- Rear end of a servomotor: holds the shaft's rear bearing and carries the brake.
- Datum: the housing's rear face, z positive into the housing.
- Housing: 88 mm outside, 76 mm bore, four M3 threads on an 82 mm circle at 45°.
- Bearing: 32 mm outside, 9 mm wide, from z -5.5 to 3.5. It must slide endwise; a wave washer behind it, 1 mm high when fitted, pushes with 64 N.
- Brake behind: 71 mm across, with a centring rim 26.97 mm across and 0.8 mm high, and three M3 screws on a 62 mm circle at 60°, 180° and 300°. It holds 3.2 N·m. The shaft's hub passes through its middle.
- Up to 6,000 rpm, warm, inside a robot joint.
- 2,000 a year.

Rotor, housing and brake all have to share one axis at 6,000 rpm, so I turn the shield from 6061 bar, with spigot and bearing seat cut in one chucking. Aluminium matches the housing's growth and leads heat away. It is anodised, with the fits masked.

The spigot is 75.98 mm across and 3 mm long, and is turned to g6, 75.97 to 75.99 mm. In a bore of H7, up to 76.03 mm, that is at most 0.06 mm loose, so the bearing's seat and the brake's bore sit at most 0.03 mm off the housing's axis. Bearing and brake are each drawn 0.03 mm loose in these, which can add 0.015 mm, 0.045 mm in all. With f7 the spigot alone could be 0.09 mm loose, or 0.045 mm off the axis, which is too far for a centring fit. The bearing's seat is 32.03 mm, loose enough for the washer to push the ring along. Its floor is at z -6.5, which leaves exactly the washer's 1 mm.

Behind that is a 2 mm wall with a 27 mm bore. It backs the washer and centres the brake's rim. The flange is 8.5 mm thick. At the brake's screw circle the metal is 11.5 mm deep and tapped right through. Each brake screw takes only 3.2 / 0.031 / 3 = 34 N. The housing screws' heads lie outside the brake, so they needn't be sunk.

The model, in CadQuery:

```python
"""End shield 750 W. Here z = 0 is the motor's mounting face; the housing's rear face lies at z = -61."""

import cadquery as cq

LEAD_IN = 0.5
SLIP = 0.03
SPIGOT = 3
WAVE_WASHER = 1  # fitted height

body_d = 88
stator_d = 76
bearing_d, wall = 32, 9  # 6002: outside, width
outer_ring_bore = 27
brake_circle = 62
screw = 3
clearance = 3.4

housing_end = -61
shield_end = housing_end - wall + 0.5
top = housing_end + SPIGOT
spigot_d = stator_d - 0.02  # the middle of g6
seat_d = bearing_d + SLIP
seat_end = top + LEAD_IN - wall - WAVE_WASHER

# The rear bearing slides in its seat, on a wave washer; the bore behind it centres the brake.
shield = (
    cq.Workplane("XZ")
    .polyline([
        (outer_ring_bore / 2, shield_end),
        (body_d / 2, shield_end),
        (body_d / 2, housing_end),
        (spigot_d / 2, housing_end),
        (spigot_d / 2, top),
        (seat_d / 2, top),
        (seat_d / 2, seat_end),
        (outer_ring_bore / 2, seat_end),
    ])
    .close()
    .revolve(360, (0, 0, 0), (0, 1, 0))
)

# a lead-in on every outer corner
shield = (
    shield.edges("%CIRCLE")
    .filter(lambda e: e.Center().z > top - 0.1 or not seat_d / 2 - 0.1 < e.radius() < spigot_d / 2 + 0.1)
    .chamfer(0.3)
)

# Clearance holes for the shield's screws
shield_screws = (
    cq.Workplane("XY", origin=(0, 0, shield_end))
    .polarArray((body_d + stator_d) / 4, 45, 360, 4)
    .circle(clearance / 2)
    .extrude(top - shield_end)
)

# Through the encoder's base and the brake, into the shield.
brake_screws = (
    cq.Workplane("XY", origin=(0, 0, shield_end))
    .polarArray(brake_circle / 2, 60, 360, 3)
    .circle(screw / 2)
    .extrude(top - shield_end)
)

result = shield.cut(shield_screws).cut(brake_screws)
```
